In a 100 mm wheel that can also travel sideways, this plate holds one end of nine free rollers and ties them to the hub. Measure from the hub's seat face (z = 0) and the wheel axis; the wheel's middle plane is at z = 22. The roller axes cross that plane at 40.5 mm radius, every 40° from +Y, at 45° to the wheel axis, and the one at +Y leans towards +X as it nears the plate. Each roller turns on a 5 mm tube, 45.8 mm long and centred on the middle plane, which an M3 screw clamps square to its axis. The hub has a 28.3 mm spigot and six M4 threads on a 47.6 mm circle, one at +Y. One roller end may take 150 N radially and 90 N along the roller, once a turn. Only tyres may reach 50 mm radius. Forty are needed a year, for dry rooms.

Nine seats at a compound angle would be slow to mill, so I cut one flat blank and bend a tab for each roller. A 45° bend parallel to the radius at the roller's middle brings the tab square to its roller, and the screw clamps flat.

The 90 N along the roller bends the tab. The lever to the start of the bend is 9.7 mm and the section 13.5 x 2 mm, so the stress is 90 × 9.7 / 9 = 97 MPa. The 150 N bends it edgeways and adds 150 × 9.7 / 61 = 24 MPa. Both repeat every turn, so I choose S355, with 355 MPa yield, and a 3 mm inside radius.

A 2 mm slit under each tab runs past the bend line, so the bend doesn't tear into the disc. The tab faces leave 46 mm for the 45.8 mm tube, which gives room for the powder coat. The tab tips stay about 1.5 mm inside the rolling circle. The 28.5 mm bore centres on the spigot, and the 4.5 mm holes only clamp.

The model, in FreeCAD:

```python
"""Right-hand wheel plate. Its outer face is on z = 0 here, so the hub's seat face is at z = 2 and the wheel's middle plane at z = 24."""

import math
import FreeCAD as App
import Part
from FreeCAD import Vector

CLEAR = {3: 3.4, 4: 4.5, 5: 5.5, 6: 6.6}
SHEET = 2
UP = Vector(0, 0, 1)
RIGHT = Vector(0, -1, 0)
WHEEL_W = 48
ROLLERS, ROLLER_ANGLE, ROLLER_CIRCLE = 9, 45, 40.5
TAB_GAP, TAB_R, TAB_LOW, TAB_HIGH, TAB_HOLE = 46, 4.5, 33, 46.5, 3.2
TAB_BEND_R = 3
TOOTH_SLIT, TOOTH_BACK = 2, (3.6, 42)
BOLT_CIRCLE, BOLTS, PLATE_BORE = 47.6, 6, 28.5


def polar(r, degrees):
    return r * math.cos(math.radians(degrees)), r * math.sin(math.radians(degrees))


def ring_of(r, count, start=0):
    return [polar(r, start + 360 * k / count) for k in range(count)]


HUB_SCREWS = ring_of(BOLT_CIRCLE / 2, BOLTS, 30)
bore = PLATE_BORE

slant = math.radians(ROLLER_ANGLE)
reach = TAB_GAP / 2 * math.sin(slant)
rise = WHEEL_W / 2 - SHEET - TAB_GAP / 2 * math.cos(slant)
setback = TAB_BEND_R * math.tan(slant / 2)
root = reach - rise / math.tan(slant) - setback
eye = rise / math.sin(slant) - setback
hinge = Vector(root, 0, SHEET + TAB_BEND_R)
step = 360 / ROLLERS

# Tab: the bend, then the slanted flat with the roller's hole
section = Part.Face(Part.makePolygon([
    Vector(root, TAB_LOW, 0),
    Vector(root, TAB_HIGH, 0),
    Vector(root, TAB_HIGH, SHEET),
    Vector(root, TAB_LOW, SHEET),
    Vector(root, TAB_LOW, 0),
]))
bend = section.revolve(hinge, RIGHT, ROLLER_ANGLE)

heel = Vector(root + (SHEET + TAB_BEND_R) * math.sin(slant), 0, (SHEET + TAB_BEND_R) * (1 - math.cos(slant)))
normal = Vector(-math.sin(slant), 0, math.cos(slant))


def on_flat(x, y):
    return heel + Vector(x * math.cos(slant), y, x * math.sin(slant))


low, high = [on_flat(eye + x, ROLLER_CIRCLE + y) for x, y in (polar(TAB_R, a) for a in (-70, 78))]
sides = Part.makePolygon([high, on_flat(0, TAB_HIGH), on_flat(0, TAB_LOW), low])
tip = Part.Arc(low, on_flat(eye + TAB_R, ROLLER_CIRCLE), high).toShape()
flat = Part.Face(Part.Wire(sides.Edges + [tip])).extrude(normal * SHEET)
flat = flat.cut(Part.makeCylinder(TAB_HOLE / 2, SHEET, on_flat(eye, ROLLER_CIRCLE), normal))
tab = bend.fuse(flat)

# Plate outline, tooth by tooth
under = TAB_LOW - TOOTH_SLIT
edges = []
for k in range(ROLLERS):
    def at(x, y, ahead=0):
        return App.Rotation(UP, -step * (k + ahead)).multVec(Vector(x, y, 0))
    edges += [
        Part.LineSegment(at(root, TAB_HIGH), at(root, TAB_LOW)).toShape(),
        Part.LineSegment(at(root, TAB_LOW), at(root - 1.5, TAB_LOW)).toShape(),
        Part.Arc(at(root - 1.5, TAB_LOW), at(root - 1.5 - TOOTH_SLIT / 2, under + TOOTH_SLIT / 2), at(root - 1.5, under)).toShape(),
        Part.LineSegment(at(root - 1.5, under), at(root + 3, under)).toShape(),
        Part.Arc(at(root + 3, under), at(-TOOTH_BACK[0], TOOTH_BACK[1], 1), at(root, TAB_HIGH, 1)).toShape(),
    ]
plate = Part.Face(Part.Wire(edges)).extrude(UP * SHEET)
plate = plate.fuse([tab.rotated(Vector(0, 0, 0), UP, step * k) for k in range(ROLLERS)])

holes = [Part.makeCylinder(bore / 2, SHEET)]
holes += [Part.makeCylinder(CLEAR[4] / 2, SHEET, Vector(x, y, 0)) for x, y in HUB_SCREWS]
plate = plate.cut(holes).removeSplitter()

result = plate
Part.show(result)
```
